The hand joins a customer's wafer blade to the wrist of a vacuum robot. Datum: wrist axis at the hand's underside, x forwards.

The wrist hub is 44 mm across, with a spigot 27 mm in diameter and 3 mm high, and four M4 threads on a 37 mm circle at 45 degrees. It has 42 teeth, and its belt can leave it half a tooth off, 4.3 degrees either way. The hand must be set true in spite of this.

The blade lies against the underside and may not hang below it, as a cover passes 3 mm lower. It is 70 mm wide and 2 mm thick, with its rear edge at x 52; 3 mm dowels at (70, ±14), M3 screws at (64, ±28) and (104, ±28). A rear piece is screwed on top with M4 at (20, ±27).

Load: 4 kg at x 90. Everything must turn within 240 mm of the wrist. 150 a year.

Setting the heading and hiding the blade shape this part. It is a flat plate of 6061, milled 10 mm thick. Pilot bore, blade seat and the blade's dowel holes are cut from below in one set-up, so the blade lines up with the wrist.

The hand turns on its 27 mm pilot. Its four screw holes are slots with 3 mm of travel round an 18.5 mm radius, which gives 4.6 degrees each way, just over the 4.3 needed. The screw heads are sunk 4.5 mm.

The blade's seat is 70.5 mm wide and 2 mm deep, so the blade lies flush. Above it, the blind M3 holes with their drill points end 8.75 mm up, so 10 mm of plate keeps them closed. Stress does not matter: 4 kg bend the plate at the seat's rear wall with 1.8 N m, about 2 MPa.

The seat's rear wall stands at x 44, 8 mm behind the blade. A wall at x 52 would leave no gap behind a blade that the dowels place, and the seat's rear corners, which have a radius of 8.5 mm, would foul a square blade by 3.3 mm. With the wall at x 44 the corners run out at x 52.5 and clear a square blade by 0.2 mm, so the customer's blade can stay as it is.

The body is 86 mm wide. In front a 42 mm wide notch leaves two prongs, which carry the forward blade screws and run out to x 151 with splayed tips.

The model, in CadQuery:

```python
"""Hand."""

import cadquery as cq

PITCH = {3: 0.5, 4: 0.7, 5: 0.8, 6: 1.0}  # ISO metric coarse
CLEARANCE = {3: 3.4, 4: 4.5, 5: 5.5, 6: 6.6}  # ISO 273 medium
COUNTERBORE = {4: 8, 5: 10, 6: 11}
GRIP = 0.02
DRILL_POINT = 0.3  # of a 118 degree drill, times its diameter


def outline(points):
    """A flat shape through (x, y, corner radius)."""
    corners = [(x, y) for x, y, _ in points]
    shape = cq.Sketch().polygon([*corners, corners[0]])
    for x, y, radius in points:
        shape.reset().vertices(cq.selectors.NearestToPointSelector((x, y, 0))).fillet(radius)
    return shape.reset()


def mirrored(half):
    """The points of one side (y > 0), and back along the other."""
    return [(x, -y, r) for x, y, r in half[::-1]] + half


def revolved(section):
    """A round tool about Z, from its (radius, z) section."""
    return cq.Workplane("XZ").polyline(section).close().revolve(360, (0, 0), (0, 1))


def blind_holes(d, depth, pilot, pilot_depth, spots, z):
    """Tools for like holes that run up from z, each with its pilot hole."""
    tool = revolved([(0, 0), (d / 2, 0), (d / 2, depth), (pilot / 2, depth), (pilot / 2, pilot_depth),
                     (0, pilot_depth + DRILL_POINT * pilot)]).val()
    return cq.Workplane("XY", origin=(0, 0, z)).pushPoints(spots).eachpoint(lambda loc: tool.moved(loc), True)


HAND_PILOT = 27
HUB_SCREWS = 37  # diameter of their circle
HAND_THICK, HAND_NOTCH_X, HAND_NOTCH_RADIUS = 10, 111, 21
HAND_OUTLINE = [(HAND_NOTCH_X - HAND_NOTCH_RADIUS, HAND_NOTCH_RADIUS, HAND_NOTCH_RADIUS - 1),
                (131, HAND_NOTCH_RADIUS, 1), (131, 26, 1), (124, 30, 5), (127, 52, 4.5), (151, 53, 2), (151, 58, 2), (122, 60, 7), (113, 43, 6), (-26, 43, 8)]
BACK_SCREWS = [(20, -27), (20, 27)]
HAND_TRIM, HAND_SINK = 3, 4.5
# The seat has room behind the blade, so that its round corners clear a square one
BLADE_X, BLADE_ROOM, BLADE_SEAT, BLADE_CORNER = 52, 8, (70.5, 2), 8.5
BLADE_SCREWS = [(x, side * 28) for x in (64, 104) for side in (-1, 1)]
BLADE_DOWELS = [(70, -14), (70, 14)]


def blade_seat():
    """It is open towards the prongs."""
    return (
        cq.Workplane("XY", origin=(BLADE_X - BLADE_ROOM, 0, 0))
        .box(90 + BLADE_ROOM, *BLADE_SEAT, centered=(False, True, False))
        .edges("|Z")
        .fillet(BLADE_CORNER)
    )


def hand_slots(width, z, height):
    return (
        cq.Workplane("XY", origin=(0, 0, z))
        .polarArray(HUB_SCREWS / 2, 45, 360, 4)
        .slot2D(HAND_TRIM + width, width, 90)
        .extrude(height)
    )


hand = cq.Workplane("XY").placeSketch(outline(mirrored(HAND_OUTLINE))).extrude(HAND_THICK)
hand = hand.cut(blade_seat())

# Pilot bore, with a lead-in
hand = hand.cut(revolved([(0, 0), (HAND_PILOT / 2 + 0.5, 0), (HAND_PILOT / 2, 0.5), (HAND_PILOT / 2, HAND_THICK), (0, HAND_THICK)]))

hand = hand.cut(hand_slots(CLEARANCE[4], 0, HAND_THICK))
hand = hand.cut(hand_slots(COUNTERBORE[4], HAND_THICK - HAND_SINK, HAND_SINK))

# Back screws, M4
hand = hand.cut(cq.Workplane("XY").pushPoints(BACK_SCREWS).circle(4 / 2).extrude(HAND_THICK))

# Blade screws, M3, and reamed blade dowels
hand = hand.cut(blind_holes(3, 5, 3 - PITCH[3], 5 + 2 * PITCH[3], BLADE_SCREWS, BLADE_SEAT[1]))
hand = hand.cut(blind_holes(3 + GRIP, 4.5, 2.9, 4.5 + 1, BLADE_DOWELS, BLADE_SEAT[1]))

result = hand
```
